Where the flat lead leaves a small servo's plastic housing, a part is needed to close the opening against dust, keep the lead from chafing and stop it being pulled through. The lead is three 1.4 mm round cores side by side, 4.2 x 1.4 mm, and the part slides on over its bare end. The opening is 6 mm wide and 2.6 mm high in a wall about 1.2 mm thick, centred on the lead, and it is split along its upper edge, so the part is laid in before the housing closes. Over its top 0.6 mm the opening flares to 6.6 mm wide at the split, as a lead-in. Inside the wall is a pocket 7.6 mm wide and 2 mm deep along the lead, reaching 2.15 mm below the lead's centre. Outside there is free space, and the lead bends there in use. Yearly need: 200,000.

Closing the housing can do the gripping, so the part is soft rubber and larger than its opening. The throat is 6.35 x 2.95 mm, 0.35 mm over the opening each way, and is pressed onto the lead as the screws pull down.

A 7.2 x 3.9 x 1 mm collar inside and a 7.4 x 4.8 x 1.4 mm flange outside keep it from moving either way. The collar overlaps the opening by at least 0.6 mm on each side, save at the flared upper corners, where 0.3 mm is left, and fits the pocket. The throat is 1.4 mm long, which leaves a little play on the 1.2 mm wall.

Outside, a nose 3.6 mm long tapers by 3 degrees a side, so it yields more toward its tip and spreads the lead's bend. A 0.3 mm fillet eases its root, where a sharp corner would start a tear.

The passage is a plain 4.2 x 1.4 mm slot, formed by a flat core in the mould. How hard a tug it holds has to be tested.

The part in OpenSCAD (millimetres):

```openscad
// Grommet. Along X, with the flange's inner face at the origin.

$fn = 96;

eps = 0.01;
arc_steps = 16;

edge_r = 0.2;
lower_seam = 6;
wall = 1.2;
lead_z = 4.7;
wire_d = 1.4;
flange_w = 7.4;
flange_h = 4.8;
flange_t = 1.4;
flange_gap = 0.15;
flange_corner_r = 0.7;
flange_edge_r = 0.4;
nose_w = 5.7;
nose_h = 3.1;
nose_l = 3.6;
nose_taper = 3;
nose_blend_r = 0.3;
nose_corner_r = 1.2;
notch_w = 6;
collar_w = 7.2;
collar_h = 3.9;
collar_t = 1;
notch_h = 2 * (lower_seam - lead_z);
squeeze = 0.35;  // closing the case presses the throat onto the lead
throat_l = wall + flange_gap + 0.05;

function arc(c, r, from, to) =
    [for (i = [0 : arc_steps])
        let (a = from + (to - from) * i / arc_steps)
        c + r * [cos(a), sin(a)]];

module rounded_rectangle(w, h, r) {
    offset(r) square([w - 2 * r, h - 2 * r], center = true);
}

// Hull of one turned corner post, given as [radius, height] points, at all four corners
module corner_hull(w, h, r, profile) {
    hull()
        for (x = [-1, 1], y = [-1, 1])
            translate([x * (w / 2 - r), y * (h / 2 - r), 0])
                rotate_extrude() polygon(profile);
}

module grommet_bore_plan() {
    hull()
        for (x = [-wire_d, wire_d])
            translate([x, 0]) circle(d = wire_d);
}

module flange() {
    corner_hull(flange_w, flange_h, flange_corner_r, concat(
        [[0, 0], [flange_corner_r, 0]],
        arc([flange_corner_r - flange_edge_r, flange_edge_r - flange_t],
            flange_edge_r, 0, -90),
        [[0, -flange_t]]
    ));
}

// Tapered nose, blended into the flange and rounded at the tip
module nose() {
    tip_l = nose_l - edge_r;
    root_c = [nose_corner_r + nose_blend_r * (1 - sin(nose_taper)) / cos(nose_taper),
              -flange_t - nose_blend_r];
    tip_c = [nose_corner_r - (edge_r + tip_l * sin(nose_taper)) / cos(nose_taper),
             -flange_t - tip_l];
    side = concat(
        arc(root_c, nose_blend_r, 90, 180 - nose_taper),
        arc(tip_c, edge_r, -nose_taper, -90)
    );
    base = -flange_t + eps;

    // The blend is concave, so each step of the side gets its own hull
    for (i = [0 : len(side) - 2])
        corner_hull(nose_w, nose_h, nose_corner_r, [
            [0, base],
            [side[i][0], base],
            side[i],
            side[i + 1],
            [0, side[i + 1][1]]
        ]);
}

module grommet() {
    rotate([90, 0, 90])
        difference() {
            union() {
                flange();
                nose();
                translate([0, 0, -eps])
                    linear_extrude(throat_l + 2 * eps)
                        rounded_rectangle(notch_w + squeeze, notch_h + squeeze, 0.3);
                translate([0, 0, throat_l])
                    linear_extrude(collar_t)
                        rounded_rectangle(collar_w, collar_h, 0.5);
            }
            linear_extrude(2 * (flange_t + nose_l + eps), center = true)
                grommet_bore_plan();
        }
}

grommet();
```
